Three inductive switches along a linear module must see where its slider is, and this target, fixed to the slider's side, shows them. Take the slider's side face and its two M3 threads, 8 apart along the travel, as datums. The module's wall ends 5 below the threads' line and stands 1 mm proud of the slider's face. The switches are 10 wide, are centred 10 below that line, and their faces are 9 out from the slider. They need a gap of 1 mm. The slider passes at up to 1 m/s. After a limit trips it may run on by up to 20 mm, and the signal must hold all that way. 120 a year, for a dry room where bare zinc is barred.

An inductive switch wants steel, so I use S235, nickel-plated because zinc is not allowed. The target has to reach out over the wall and then down across the switch faces, which gives a stepped piece.

The body is 8 high and 12 deep, centred on the threads, and clears the top of the wall by 1 mm. From its outer edge a tongue 2 mm thick drops 11 mm. Its inner face lies 10 mm from the slider, which leaves the 1 mm gap, and it covers the full width of a switch. Along the travel it is 20 long: after 20 mm of overrun its trailing edge has just reached the sensing spot's centre. Nothing is in hand there, so this has to be tested.

Sawn bar needs one milled step and two 3.4 mm holes. Bending a strip would save little at this size, and the gap would then hang on the bend. Tumbling takes off the burrs before plating.

CAD program (FreeCAD, mm):

```python
"""X dog. The origin lies on the slider's side face, midway between its two threads; x runs along the travel, y up, and z out from that face."""

import FreeCAD as App
import Part
from FreeCAD import Vector

BODY_HALF = 57
SEAT_Z = 11
X_BLOCK_H = 24
SLIDER_HALF = 56
SLIDER_Z = (SEAT_Z + X_BLOCK_H, 60)
X_SENSOR_Z = 29
SENSOR = (24, 10, 8)
SENSOR_GAP = 1
DOG = (20, 8, 12)
DOG_HOLES = 4
CLEAR = {3: 3.4, 4: 4.5, 5: 5.5, 6: 6.6}


def both(a, about=0):
    return (about - a, about + a)


def size(span):
    return span[1] - span[0]


def block(xs, ys, zs):
    return Part.makeBox(size(xs), size(ys), size(zs), Vector(xs[0], ys[0], zs[0]))


X_DOG_Z = SLIDER_Z[0] + DOG[1] / 2
X_DOG_Y = (X_SENSOR_Z - SENSOR[1] / 2 - X_DOG_Z, DOG[1] / 2)

long, wide, high = DOG
part = block(both(long / 2), X_DOG_Y, (0, high))
part = part.cut(block(both(long / 2), (X_DOG_Y[0], -wide / 2), (0, BODY_HALF + SENSOR[2] + SENSOR_GAP - SLIDER_HALF)))
for x in both(DOG_HOLES):
    part = part.cut(Part.makeCylinder(CLEAR[3] / 2, high, Vector(x, 0, 0)))

result = part.removeSplitter()
Part.show(result)
```
